The little finger of our prosthetic hand has no neighbour on its outer side, so its knuckle takes the knocks. We need a guard there that also supports the outer end of the knuckle axle.

Datum: the knuckle axis at the finger's mid-plane; X along the straight finger, Y toward the palm, Z outward.

- The finger's flank reaches Z = 7.6 and turns through 90°.
- The axle is 4 mm thick, ends at Z = 7 and is tapped M2.5. It lies in a 5.1 mm recess of the finger.
- The knuckle's foot reaches Z = 9 between X = -8.5 and -3.5, behind Y = -3.
- Below X = -8.5 the aluminium frame ends at Z = 9 to 10.5. It offers one M2 thread at X = -12.4, Y = -10.3.

Stay inside Z = 14 to keep the hand narrow. 600 a year.

A guard that is struck from the side should be tough and light, and this one has a stepped inner face. That suits glass-filled nylon, PA6-GF30, injection moulded and parted along the inner face.

The inner face stands at Z = 7.9, 0.3 mm clear of the turning finger. A 4.7 mm spigot reaches through the finger's recess to the axle's end at Z = 7, so the axle screw clamps the cheek on steel and the finger stays free. The screw head sinks into a counterbore, with a low boss round it.

The outline is a 7 mm radius round the axle on the palm's side and a lobe of 8 mm radius over the back of the knuckle, as far as Y = -14.6. Both are drawn back into a strap that reaches the frame's M2 thread. Two fastenings keep it from turning. The inside is relieved for the knuckle's foot and the end of the frame, and the strap is still almost 3 mm thick at the countersunk screw. The outer face lies at Z = 12.2, with its edges rounded by 0.8 mm; the boss adds 0.4.

The step above the frame's end, at X = -7.8 between Y = -2.8 and 3.2, has 1° of draft from the inner face. Cut square to the hand, as the frame is, it would lean 4.5° the wrong way and undercut the core by about 0.15 mm. With its draft it still clears the frame by over 0.6 mm.

CAD program (CadQuery, mm):

```python
"""Knuckle cheek. Guards the little finger's knuckle and carries the outer end of its axle."""

import math
import cadquery as cq

DRAFT = 1
LITTLE_X, LITTLE_Y, LITTLE_Z = 26.8, -13.2, 121.5
LITTLE_FAN, LITTLE_YAW = 4.5, -5
RAM_OFFSET = 12.2  # ram axis to knuckle axis
AXLE_SEAT = 5.1
KNUCKLE_AXLE = 14
LUG_FOOT = -8.5
LUG_SHOULDER_T = 5
CHEEK_IN, CHEEK_OUT, CHEEK_SEAT, CHEEK_BOSS, CHEEK_SCREW = 7.9, 12.2, 10.9, 12, (-12.4, -10.3)
BOSS_H = 0.4
BAR_END = 37


def belt(circles, grow=0.0, z=0.0):
    """Tangents and arcs round circles (x, y, r), anticlockwise; r is negative in a hollow corner."""
    rings = [(cq.Vector(x, y), r + grow) for x, y, r in circles]
    spans = []
    for (a, ra), (b, rb) in zip(rings, rings[1:] + rings[:1]):
        heading = math.atan2((b - a).y, (b - a).x) + math.asin((ra - rb) / (b - a).Length)
        out = cq.Vector(math.sin(heading), -math.cos(heading))
        spans.append((a + out * ra, b + out * rb))
    start = spans[0][0]
    outline = cq.Workplane(origin=(0, 0, z)).moveTo(start.x, start.y)
    for (_, b), (c, _) in zip(spans, spans[1:] + spans[:1]):
        outline = outline.lineTo(b.x, b.y).tangentArcPoint((c.x, c.y), relative=False)
    return outline.wire().val()


def drafted(circles, *levels, draft=DRAFT, full=0.0):
    """A prism along Z through the levels, which has its full size at z = full and tapers away from there."""
    wires = [belt(circles, -abs(z - full) * math.tan(math.radians(draft)), z) for z in levels]
    return cq.Workplane(obj=cq.Solid.makeLoft(wires, True))


def cheek_reliefs():
    """Room in the cheek for the lug's foot and the end of the knuckle bar"""
    knuckle = (
        cq.Location((LITTLE_X, LITTLE_Y, LITTLE_Z))
        * cq.Location((0, 0, 0), (0, 1, 0), LITTLE_FAN)
        * cq.Location((0, 0, 0), (0, 0, 1), LITTLE_YAW)
        * cq.Location(cq.Plane(origin=(0, RAM_OFFSET, 0), xDir=(0, 0, 1), normal=(1, 0, 0)))
    )
    bar = cq.Workplane().box(6, 40, 21, centered=False).translate((BAR_END - 6, -15, LITTLE_Z + LUG_FOOT - 20))
    bar = cq.Workplane(obj=bar.val().moved(knuckle.inverse))
    # the bar lies askew to the cheek, so the wall above its end is drafted from the cheek's inner face
    wall = LUG_FOOT + 0.75
    bar = bar.intersect(drafted([(-20, 12, 1), (-20, -20, 1), (wall - 1, -20, 1), (wall - 1, 12, 1)], 5, 12, full=5))
    left, right = LUG_FOOT - 0.4, LUG_FOOT + LUG_SHOULDER_T + 0.3
    foot = drafted([(left + 1, -3.8, 1), (left + 1, -16, 1), (right - 1, -16, 1), (right - 1, -3.8, 1)], 5, 9.2, full=5)
    return bar, foot


bar_relief, foot_relief = cheek_reliefs()
axle_collar = cq.Workplane(origin=(0, 0, KNUCKLE_AXLE / 2)).circle(2.35).extrude(1.5)
boss = cq.Workplane(obj=cq.Solid.makeCone(CHEEK_BOSS / 2, CHEEK_BOSS / 2 - 0.8, BOSS_H, cq.Vector(0, 0, CHEEK_OUT)))

cheek = (
    drafted(
        [(0, 0, 7), (-10.2, 6.4, -4), (-14.9, 1.2, 1), (-14.9, -12.6, 1), (5.6, -6.6, 8), (11.4, -3.4, 2), (9.2, 1.2, -2)],
        CHEEK_IN, CHEEK_OUT, full=CHEEK_IN,
    )
    .faces(">Z").edges().fillet(0.8)
    .cut(bar_relief)
    .cut(foot_relief)
    .union(axle_collar)
    .union(boss)
)
cheek = (
    cheek.copyWorkplane(cq.Workplane(origin=(0, 0, CHEEK_OUT + BOSS_H)))
    .pushPoints([(0, 0)])
    .cboreHole(2 * 1.35, AXLE_SEAT, CHEEK_OUT + BOSS_H - CHEEK_SEAT)
)
cheek = (
    cheek.copyWorkplane(cq.Workplane(origin=(0, 0, CHEEK_OUT)))
    .pushPoints([CHEEK_SCREW])
    .cskHole(2 * 1.1, 2 * 2.24, 90)
)

result = cheek
```
